An obstacle scanner sits in a tray behind the front slot of a driverless truck. Its beam must stay just under the top of a 200 mm test piece, so its tilt has to be set at installation and must then hold.

Design the piece that closes the tray on each side of the scanner and holds it; 400 a year, the same left and right. x from the scanner's centreline, y from the tray's middle, z from the floor:

- The tray is open above, 274 wide and 66 deep inside, with 2 mm walls that end at z 213. Your piece is welded to it.
- The scanner's cradle is 72 wide outside. On each side it has two M4 threads at y ±14, z 238.
- Scanner and cradle weigh well under 1 kg.
- Tilt wanted: 7° each way.

One angle does both jobs: its flat leg roofs the tray and its upright leg is the ear that clamps the cradle. It is 2 mm DC01, laser cut, bent once and tumbled, which is ample for so light a scanner and matches the tray for welding.

The flat leg lies on the tray's side wall at z 213 and reaches from x 36 to 139. It is 66 deep, to fill the opening. The ear's inner face is at x 36, flat against the cradle, and rises to z 252.

Tilt comes from two upright slots, 4.5 wide and 8 long. Each lets its screw move at least 1.75 up or down; at 14 from the middle that is 7°. Two screws on each side then hold the angle by friction.

The piece is symmetrical front to back, so turning it round gives the other side.

The part in build123d (millimetres):

```python
"""Recess roof."""

from functools import cache
from math import acos, sin, tan
from build123d import *

SIDES = (-1, 1)
CLEAR = {3: 3.4, 4: 4.5, 5: 5.5, 6: 6.6, 8: 9, 10: 11}  # clearance holes, ISO 273 medium
DEPTH = 285
SKIN = 2
SLOT_HALF = 137
SLOT_TOP = 213
NOTCH_TOP = 252
RECESS_BACK = -217
SCANNER_TOP = 262
CRADLE, CRADLE_SCREWS, CRADLE_SLOT = (72, 56, 44, 3), 28, 8  # width, legs, height, sheet
INNER_FRONT = SKIN - DEPTH


def rounded(corners):
    """A polygon; a corner with a third number is rounded to that radius."""
    edges, ends = [], []
    for before, corner, after in zip([corners[-1], *corners], corners, [*corners[1:], corners[0]]):
        at = Vector(*corner[:2])
        if len(corner) < 3:
            ends.append((at, None, at))
            continue
        u, v = ((Vector(*p[:2]) - at).normalized() for p in (before, after))
        half = acos(u.dot(v)) / 2
        ends.append((at + u * (corner[2] / tan(half)), at + (u + v).normalized() * (corner[2] / sin(half) - corner[2]), at + v * (corner[2] / tan(half))))
    for (start, middle, end), following in zip(ends, [*ends[1:], ends[0]]):
        if middle is not None:
            edges.append(Edge.make_three_point_arc(start, middle, end))
        if (following[0] - end).length > 1e-6:
            edges.append(Edge.make_line(end, following[0]))
    face = Face(Wire(edges))
    return face if face.normal_at().Z > 0 else -face


def shifted(path, by):
    """An open path moved to its left, with its radii."""
    ways = [(Vector(*b[:2]) - Vector(*a[:2])).normalized() for a, b in zip(path, path[1:])]
    moved = []
    for corner, u, v in zip(path, [ways[0], *ways], [*ways, ways[-1]]):
        at = Vector(*corner[:2]) + Vector(-u.Y - v.Y, u.X + v.X) * (by / (1 + u.dot(v)))
        moved.append((at.X, at.Y, *(r - by * (1 if u.cross(v).Z > 0 else -1) for r in corner[2:])))
    return moved


def strip(path, thickness):
    """The section of a bent sheet that lies left of the path."""
    return rounded([*path, *reversed(shifted(path, thickness))])


def pad(size, at=(0, 0), radius=0):
    return rounded([(at[0] + i * size[0] / 2, at[1] + j * size[1] / 2, *([radius] if radius else [])) for i, j in ((-1, -1), (1, -1), (1, 1), (-1, 1))])


def slot(size, at=(0, 0)):
    return pad(size, at, min(size) / 2)


def prism(faces, start, end, on=Plane.XY, mode=Mode.ADD):
    """Extrudes sketch faces between two heights above a plane."""
    faces = faces if isinstance(faces, list) else [faces]
    extrude([on.offset(start) * face for face in faces], amount=end - start, dir=on.z_dir, mode=mode)


def cut(faces, start, end, on=Plane.XY):
    prism(faces, start, end, on, Mode.SUBTRACT)


ROOF_Y, CRADLE_Z = (RECESS_BACK + INNER_FRONT) / 2, SCANNER_TOP - CRADLE[2] / 2 - SKIN
CRADLE_HOLES = [(ROOF_Y + s * CRADLE_SCREWS / 2, CRADLE_Z) for s in SIDES]


@cache
def make_recess_roof():
    """The slots in its ear tilt the scanner 7 degrees each way; its fan is set half a degree nose down, under the 200 test piece of ISO 3691-4."""
    half, ear = (RECESS_BACK - INNER_FRONT) / 2, CRADLE[0] / 2
    with BuildPart() as roof:
        prism(strip([(ear, NOTCH_TOP), (ear, SLOT_TOP, 2 * SKIN), (SLOT_HALF + SKIN, SLOT_TOP)], SKIN), -half, half, Plane.XZ)
        cut([slot((CLEAR[4], CRADLE_SLOT), (y - ROOF_Y, z)) for y, z in CRADLE_HOLES], ear, ear + SKIN, Plane.YZ)
    return roof.part


result = make_recess_roof()
```
